A small unmanned helicopter has a 140 cm³ two-stroke twin that runs at 7,200 rpm. This part is the shell of its silencer, slung low on the right side. Ten are needed a year.

Datum: the centre of the inlet end. The axis starts 63 mm above the ground and rises forward at 4 degrees.

- Two exhaust pipes, 20 mm outside, enter through a flat end plate, 11.5 mm either side of the axis.
- One 20 mm pipe leaves through the centre of the other end plate. Both plates are welded on, and cut to the shell's outside.
- A hanger is welded along the top, from 190 to 250 mm.
- A hard landing lowers the frame by 34 mm; the shell must not touch the ground.
- The camera turret begins 490 mm ahead.
- Gas at around 500 °C, rain and wet grass.
- At least three times the engine's displacement inside.

The pipes and the ground set the diameter. The two inlets reach 21.5 mm from the axis, so the bore must exceed 43 mm. The landing leaves 63 - 34 = 29 mm of radius. A 50 mm tube fits between, and stands 38 mm clear at rest.

Length then gives the volume. At 310 mm, with a 48.4 mm bore, the shell holds 570 cm³, four times the displacement. It also carries the tube 60 mm past the hanger's front end, and ends well short of the turret.

Stainless 304 stands the heat and the wet, and takes the welds. The wall is 0.8 mm, which keeps the shell to about 300 g.

Standard tube sawn square is enough for ten a year: no rolled seam, no tooling. The ends stay plain, because the flat plates close them. It is polished after welding.

The part in CadQuery (millimetres):

```python
"""Silencer can."""

import cadquery as cq

CAN_D = 50
CAN_WALL = 0.8
CAN_L = 310

result = (
    cq.Workplane("XY")
    .circle(CAN_D / 2)
    .circle(CAN_D / 2 - CAN_WALL)
    .extrude(CAN_L)
)
```
